- Places the magnets on a servo motor's rotor while their glue sets, and stays in the rotor for life.
- Rotor core: steel drum, 68 mm in diameter.
- Magnets: two rows of eight, each magnet 25 mm long, 3.6 mm thick and 39 degrees wide, pitched at 45 degrees. The second row is turned 7.5 degrees from the first.
- A glass band is wound over the magnets at 75.2 mm diameter; nothing may press on it from inside.
- Each millimetre between the rows lengthens the rotor by as much.
- 3,000 rpm, next to a hot winding. The part must not carry magnetic flux.
- Quantity: 6,000 a year.

One ring between the two rows can set both the pitch and the 7.5 degree stagger, with no fixture to adjust. It is moulded in PBT-GF30, which is non-magnetic and stands the heat.

The ring is only 1.5 mm thick, because it adds directly to the rotor's length. Its 68.2 mm bore slips over the core. At 74 mm outside, it lies 0.6 mm under the band, and still 0.5 mm where its play lets it sit off centre.

Eight fingers on each side stand in the gaps between magnets. A gap is 6 degrees wide and a finger 5.6, so a magnet has 0.12 mm of play either way. The ring's play on the core can add 0.1 mm, so a magnet can be out of place by about 0.2 mm. The fingers are 8 mm long, about a third of a magnet. Alone they would let it lean by about 2 degrees, so each magnet must be pushed home against the ring, whose flat face squares it up. They taper by half a degree to leave the mould. At 3,000 rpm the hoop stress in the ring, with the pull of its fingers, is about 0.4 MPa, so it needs no more section.

The part in CadQuery (millimetres):

```python
"""Magnet cage. z = 0 is the front of its ring; the fingers on either side stand in the gaps of that row of magnets."""

import math
import cadquery as cq

POLES = 8
MAGNET_ARC = 39
STAGGER = 7.5
CAGE_D, CAGE_T, CAGE_PLAY, FINGER_L, FINGER_ARC = 74, 1.5, 0.2, 8, 5.6  # the cage between the rows sets pitch and stagger
CORE_D = 68


def polar(radius, degrees):
    return radius * math.cos(math.radians(degrees)), radius * math.sin(math.radians(degrees))


def make_ring(bore, outside, length):
    return cq.Workplane("XY").circle(outside / 2).circle(bore / 2).extrude(length)


inside, outside, gap = (CORE_D + CAGE_PLAY) / 2, CAGE_D / 2, (MAGNET_ARC + 360 / POLES) / 2
finger = [polar(r, side * FINGER_ARC / 2) for r, side in ((inside + 0.1, -1), (outside - 0.1, -1), (outside - 0.1, 1), (inside + 0.1, 1))]
cage = make_ring(2 * inside, CAGE_D, CAGE_T)
for z, turn, length in ((0, gap, -FINGER_L), (CAGE_T, gap + STAGGER, FINGER_L)):
    post = cq.Workplane("XY").workplane(offset=z).polyline(finger).close().extrude(length, taper=0.5)
    for i in range(POLES):
        cage = cage.union(post.rotate((0, 0, 0), (0, 0, 1), turn + i * 360 / POLES))

result = cage
```
